- Job: seal the blind end of an air cylinder, admit air and stop the returning piston.
- Measure from the rear face on the bore axis. The barrel begins at 11.8 mm, with a 25 mm bore and 0.5 mm lead-in. Outside it is 39.5 mm square with rounded shoulders, and a switch slot with a 5.5 mm mouth runs along the middle of every side but the port's; the cap continues both.
- At the end of travel the piston's rim is at 16.05 mm. Its 19.4 mm hub disc lands at 13.35 mm on a stop ring 3.6 mm thick and 19 mm across, with a 20.7 × 1.2 mm bead at its base. Peak force 2 kN.
- A nut 11.6 mm across corners and a 6 mm stud project through the ring; the stud reaches 6.45 mm.
- Four screws at (±13, ±13): heads 10.4 × 4.7 mm, undersides 5 mm deep, shanks 8.1 mm, running 1.4 mm into 8.2 mm seats in the barrel.
- M5 port on the -y side, 6 mm from the rear face.
- The bracket's centring sleeve is 9 mm across and projects 2 mm.
- 15 bar proof; 5,000 per year.

Everything here competes for depth along the axis. I mill the cap from a slice of 6061-T6 profile and anodise it.

The stop ring's floor lies at 9.75 mm, which puts its face exactly where the hub disc lands. The 20 mm seat clears the disc, and a 20.9 mm undercut holds the bead. Below it, a 12.5 mm pocket reaches down to 5 mm and leaves 1.45 mm beyond the stud. The 9 mm centring recess is 2.1 mm deep, so 2.9 mm of metal still closes the pressure chamber.

A 24.94 mm spigot reaches 15.05 mm, stays 1 mm clear of the piston's rim and carries an O-ring. The four 8.2 mm holes fit the screw shanks, so no separate dowel is needed. Air goes from the port through a 2 mm drilling to a curved pocket beside the stop ring, which remains open when the disc has landed.

The part in FreeCAD (millimetres):

```python
"""Rear cap."""

import math
import FreeCAD as App
import Part
from FreeCAD import Vector

BORE = 25
EDGE = 0.3  # chamfer at the mouths of seats
BREAK = 0.15  # chamfer on the outlines; it marks the seams
COUNTERSINK = 0.2  # at the mouths of tapped holes
DRILL_POINT = 140
TAP_DRILL = {4: 3.3, 5: 4.2, 6: 5}
LEAD_IN = 0.5  # at both ends of the bore
MOULDED_PLAY = 0.2  # on the fits of moulded pieces
WIDTH = 39.5
HALF = WIDTH / 2
PORT_FLAT = 35  # width of the port face and of the face opposite
SHOULDER_R = 12  # the other two sides curve into them
CORNER_R = 0.5
DIE_R = 0.4
SLOTS = 3
SLOT_MOUTH = 5.5
SLOT_WIDTH = 6.5
SLOT_DEPTH = 5.5
BOLT_SQUARE = 26
GUIDE_CORNERS = [(s * BOLT_SQUARE / 2, -s * BOLT_SQUARE / 2) for s in (1, -1)]
SCREW_CORNERS = [(s * BOLT_SQUARE / 2, s * BOLT_SQUARE / 2) for s in (1, -1)]
CORNERS = SCREW_CORNERS + GUIDE_CORNERS
COLLAR_ROOT_R = 0.2
SCREW_HOLE_D = 8.2  # H7 in caps and barrel
CAP_THICK = 11.8
COUNTERBORE_D = 11
COUNTERBORE_DEPTH = 5
PORT_THREAD = 5  # M5 air port
PORT_FROM_END = 6
PORT_OFFSET = 2.6
PORT_THREAD_DEPTH = 6
PORT_DEPTH = 11
AIR_D = 2  # drilling from the port to the chamber
AIR_RADIUS = 9.8
AIR_POCKET = 3  # width of the curved pocket that takes the air under the cushion and past its bead
AIR_POCKET_RADIUS = 9.4
AIR_POCKET_ARC = 30
AIR_POCKET_SUNK = 1  # below the cushion's seat
AIR_AT = (PORT_OFFSET, -math.sqrt(AIR_RADIUS**2 - PORT_OFFSET**2))
AIR_ANGLE = math.degrees(math.atan2(AIR_AT[1], AIR_AT[0]))
SPIGOT_D = BORE - 0.06
SPIGOT_LENGTH = 3.25  # bears in the bore on both sides of its O-ring
SPIGOT_LAND = 0.45  # the part that bears behind the O-ring, past the bore's lead-in
CAP_HEIGHT = CAP_THICK + SPIGOT_LENGTH
CORD = 1  # of all O-rings
RING_GROOVE_DEPTH = 0.8 * CORD
RING_GROOVE_WIDTH = 1.4 * CORD
RING_GROOVE_D = BORE - 2 * RING_GROOVE_DEPTH
RING_GROOVE_AT = CAP_THICK + LEAD_IN + SPIGOT_LAND
CENTRING_D = 9
CENTRING_DEPTH = 2.1
NUT_POCKET_D = 12.5
NUT_POCKET_FLOOR = 5  # from the rear face
SEAT_D = 20
CUSHION_THICK = 3.6
CUSHION_PROUD = 1  # keeps the piston this far off the spigots
CUSHION_BEAD_D = 20.7  # snaps into the seat's undercut
CUSHION_BEAD = 1.2
SEAT_UNDERCUT_D = CUSHION_BEAD_D + MOULDED_PLAY
SEAT_UNDERCUT = CUSHION_BEAD + MOULDED_PLAY
SEAT_FLOOR = CAP_HEIGHT + CUSHION_PROUD - CUSHION_THICK
MAGNET_PLAY = 0.2  # the hub disc stands this far off a magnet in the piston
COVER_THICK = 2.5
REAR_SEAT_FLOOR = SEAT_FLOOR - MAGNET_PLAY - COVER_THICK
Z = Vector(0, 0, 1)


def point_depth(d):
    """Length of a drill's point."""
    return d / 2 / math.tan(math.radians(DRILL_POINT / 2))


def half_section(points):
    """A closed half section of (radius, z) points, to revolve about z."""
    corners = [Vector(r, 0, z) for r, z in points]
    return Part.Face(Part.makePolygon(corners + corners[:1]))


def tapped_hole(thread, thread_depth, drill_depth):
    """A blind tapped hole along +z, with its countersink and drill point."""
    core = TAP_DRILL[thread]
    return half_section([
        (0, 0), (thread / 2 + COUNTERSINK, 0), (thread / 2, COUNTERSINK), (thread / 2, thread_depth), (core / 2, thread_depth),
        (core / 2, drill_depth), (0, drill_depth + point_depth(core)),
    ]).revolve(Vector(0, 0, 0), Z, 360)


def rims(part, z, *diameters):
    """The round edges of those diameters at height z."""
    level = [e for e in part.Edges if isinstance(e.Curve, Part.Circle) and e.BoundBox.ZLength < 0.001 and abs(e.Curve.Center.z - z) < 0.001]
    return [e for e in level if any(abs(2 * e.Curve.Radius - d) < 0.001 for d in diameters)]


def upright_edges(part):
    """The edges along the full thickness of the cap."""
    return [e for e in part.Edges if abs(e.BoundBox.ZLength - CAP_THICK) < 0.001 and len(e.Vertexes) == 2]


def shoulder(sx, sy, side):
    """Three points of a shoulder's arc, from the port face or the face opposite to the side."""
    middle = math.asin((HALF - side) / SHOULDER_R) / 2
    return [
        Vector(sx * PORT_FLAT / 2, sy * HALF, 0),
        Vector(sx * (HALF - SHOULDER_R + SHOULDER_R * math.cos(middle)), sy * (side + SHOULDER_R * math.sin(middle)), 0),
        Vector(sx * HALF, sy * side, 0),
    ]


def body_outline():
    """The outline that the cap shares with the barrel, without its slots and corner radii."""
    drop = (WIDTH - PORT_FLAT) / 2
    side = HALF - math.sqrt(SHOULDER_R**2 - (SHOULDER_R - drop) ** 2)
    edges = []
    for s in (1, -1):
        edges += [
            Part.makeLine(Vector(-s * PORT_FLAT / 2, s * HALF, 0), Vector(s * PORT_FLAT / 2, s * HALF, 0)),
            Part.Arc(*shoulder(s, s, side)).toShape(),
            Part.makeLine(Vector(s * HALF, s * side, 0), Vector(s * HALF, -s * side, 0)),
            Part.Arc(*reversed(shoulder(s, -s, side))).toShape(),
        ]
    return Part.Face(Part.Wire(edges))


def slotted_body():
    """The body with its plain dovetail slots."""
    mouth, width = SLOT_MOUTH / 2, SLOT_WIDTH / 2
    body = body_outline().extrude(Vector(0, 0, CAP_THICK))
    body = body.makeFillet(CORNER_R, [e for e in upright_edges(body) if abs(e.CenterOfMass.y) > HALF - 0.001])
    flank = [(1, mouth), (0, mouth), (-SLOT_DEPTH, width)]
    points = [Vector(HALF + u, v, 0) for u, v in flank + [(u, -v) for u, v in reversed(flank)]]
    slot = Part.Face(Part.makePolygon(points + points[:1])).extrude(Vector(0, 0, CAP_THICK))
    for i in range(SLOTS):
        body = body.cut(slot.rotated(Vector(0, 0, 0), Z, 90 * i))
    corners = []
    for e in upright_edges(body):
        beside = min(abs(e.CenterOfMass.x), abs(e.CenterOfMass.y))
        if abs(beside - mouth) < 0.0001 or abs(beside - width) < 0.0001:
            corners.append(e)
    return body.makeFillet(DIE_R, corners)


def cap_body(screws, seat_floor):
    """The cap with its spigot, cushion seat, port and screw holes. Rear face at z = 0."""
    cap = slotted_body()
    cap = cap.makeChamfer(BREAK, [e for e in cap.Edges if e.BoundBox.ZLength < 0.001])
    # Spigot with its O-ring groove, and the undercut seat of the cushion
    groove_end = RING_GROOVE_AT + RING_GROOVE_WIDTH
    spigot = half_section([
        (0, CAP_THICK), (SPIGOT_D / 2, CAP_THICK), (SPIGOT_D / 2, RING_GROOVE_AT), (RING_GROOVE_D / 2, RING_GROOVE_AT),
        (RING_GROOVE_D / 2, groove_end), (SPIGOT_D / 2, groove_end), (SPIGOT_D / 2, CAP_HEIGHT), (0, CAP_HEIGHT),
    ]).revolve(Vector(0, 0, 0), Z, 360)
    cap = cap.fuse(spigot).removeSplitter()
    cap = cap.cut(Part.makeCylinder(SEAT_D / 2, CAP_HEIGHT, Vector(0, 0, seat_floor)))
    cap = cap.cut(Part.makeCylinder(SEAT_UNDERCUT_D / 2, SEAT_UNDERCUT, Vector(0, 0, seat_floor)))
    cap = cap.makeChamfer(EDGE, rims(cap, CAP_HEIGHT, SPIGOT_D, SEAT_D))
    # Collar screws
    for x, y in screws:
        cap = cap.cut(Part.makeCylinder(SCREW_HOLE_D / 2, CAP_THICK, Vector(x, y, 0)))
        cap = cap.cut(Part.makeCylinder(COUNTERBORE_D / 2, COUNTERBORE_DEPTH, Vector(x, y, 0)))
    cap = cap.makeChamfer(EDGE, rims(cap, 0, COUNTERBORE_D))
    cap = cap.makeChamfer(COLLAR_ROOT_R, rims(cap, COUNTERBORE_DEPTH, SCREW_HOLE_D))
    # Port
    port = tapped_hole(PORT_THREAD, PORT_THREAD_DEPTH, PORT_DEPTH)
    port.Placement = App.Placement(Vector(PORT_OFFSET, -HALF, PORT_FROM_END), App.Rotation(Vector(1, 0, 0), -90))
    cap = cap.cut(port)
    # Air way from the port to a pocket beside the cushion
    cap = cap.cut(Part.makeCylinder(AIR_D / 2, CAP_HEIGHT, Vector(*AIR_AT, PORT_FROM_END)))
    floor = seat_floor - AIR_POCKET_SUNK
    centre = Vector(0, 0, floor)
    start = math.radians(AIR_ANGLE - AIR_POCKET_ARC / 2)
    end = math.radians(AIR_ANGLE + AIR_POCKET_ARC / 2)
    start_centre, end_centre = [
        Vector(AIR_POCKET_RADIUS * math.cos(a), AIR_POCKET_RADIUS * math.sin(a), floor) for a in (start, end)
    ]
    arcs = [
        Part.ArcOfCircle(Part.Circle(centre, Z, AIR_POCKET_RADIUS + AIR_POCKET / 2), start, end),
        Part.ArcOfCircle(Part.Circle(end_centre, Z, AIR_POCKET / 2), end, end + math.pi),
        Part.ArcOfCircle(Part.Circle(centre, Z, AIR_POCKET_RADIUS - AIR_POCKET / 2), start, end),
        Part.ArcOfCircle(Part.Circle(start_centre, Z, AIR_POCKET / 2), start + math.pi, start + 2 * math.pi),
    ]
    pocket = Part.Face(Part.Wire([arc.toShape() for arc in arcs]))
    return cap.cut(pocket.extrude(Vector(0, 0, CAP_HEIGHT)))


# A collar screw in each of the four corners
cap = cap_body(CORNERS, REAR_SEAT_FLOOR)
cap = cap.cut(Part.makeCylinder(CENTRING_D / 2, CENTRING_DEPTH))
cap = cap.makeChamfer(EDGE, rims(cap, 0, CENTRING_D))
# Room for the piston nut
cap = cap.cut(Part.makeCylinder(NUT_POCKET_D / 2, REAR_SEAT_FLOOR - NUT_POCKET_FLOOR, Vector(0, 0, NUT_POCKET_FLOOR)))

result = cap
Part.show(result)
```
